On the forearm band of an artificial hand, the wearer presses a button that works a small sealed switch and shows two lamps. Measured from the top of the switch's 3 mm plunger, which travels 0.25 mm at 4 N, the circuit board lies 3.7 mm below, the lamps stand 3 mm to either side of the axis, the switch's body is 6 × 3.5 mm, and the cover has a 13.4 mm hole, with three small notches that reach 8.1 mm from the axis, whose rim is 1.1 mm above at its crown, while its curved roof comes down inside to 1.6 mm below at 7.4 mm from the axis. Two guard ribs on the cover reach 2.1 mm above the plunger; the button must stay under them, must not fall out, and should show the lamps without letting sweat in through its top, for 300 bands a year.

Sweat rules out open holes for the lamps. I mould the button in ABS with two blind holes of 1 mm from above, each over a floor of 0.6 mm, which is thin enough to glow.

The cap is 13 mm across, 0.2 mm clear of the cover's hole all round, except at its three notches, where the gap is wider. It ends 1.8 mm above the plunger, so the guard ribs stand 0.3 mm higher.

A flange of 14.8 mm diameter and 0.8 mm thickness catches under the cover's roof, and keeps the button in. Its underside is 1.1 mm above the board, well over the 0.25 mm stroke. Its top is 1.8 mm below the plunger's, which leaves 0.2 mm of play under the roof, and a button lifted by it still stays 0.1 mm under the ribs. A flange 1 mm thick would have no play: its top would lie just where the roof comes down, so a cover or switch only 0.1 mm off would use up 0.1 mm of the stroke, and one 0.25 mm off would hold the switch pressed.

Underneath, a round socket of 8.4 mm goes over the switch and lamps, and its roof rests on the plunger. Cap and socket taper by about 1° so that they leave a plain two-part mould.

CAD program (FreeCAD, mm):

```python
"""Pod button. z = 0 is its flange's underside; a socket for the switch and its two LEDs, which shine through the thin floors of two blind holes."""

import FreeCAD as App
import Part
from FreeCAD import Vector

POD_BUTTON_D = 13
POD_LIGHTS, POD_LIGHT_D = ((0, 3), (0, -3)), 1
POD_WINDOW_T = 0.6
POD_FLANGE_T = 0.8  # leaves 0.2 of play under the cover's roof, so that the cover doesn't press the switch
POD_SOCKET = 2.6

profile = [
    (4.2, 0),
    (POD_BUTTON_D / 2 + 0.9, 0),
    (POD_BUTTON_D / 2 + 0.9, POD_FLANGE_T),
    (POD_BUTTON_D / 2, POD_FLANGE_T),
    (POD_BUTTON_D / 2 - 0.05, 4),
    (POD_BUTTON_D / 2 - 0.5, 4.4),
    (0, 4.4),
    (0, POD_SOCKET),
    (4.15, POD_SOCKET),
]
wire = Part.makePolygon([Vector(x, 0, z) for x, z in profile + profile[:1]])
button = Part.Face(wire).revolve(Vector(0, 0, 0), Vector(0, 0, 1), 360)
for x, y in POD_LIGHTS:
    button = button.cut(Part.makeCylinder(POD_LIGHT_D / 2, POD_SOCKET, Vector(x, y, POD_SOCKET + POD_WINDOW_T)))

result = button
Part.show(result)
```
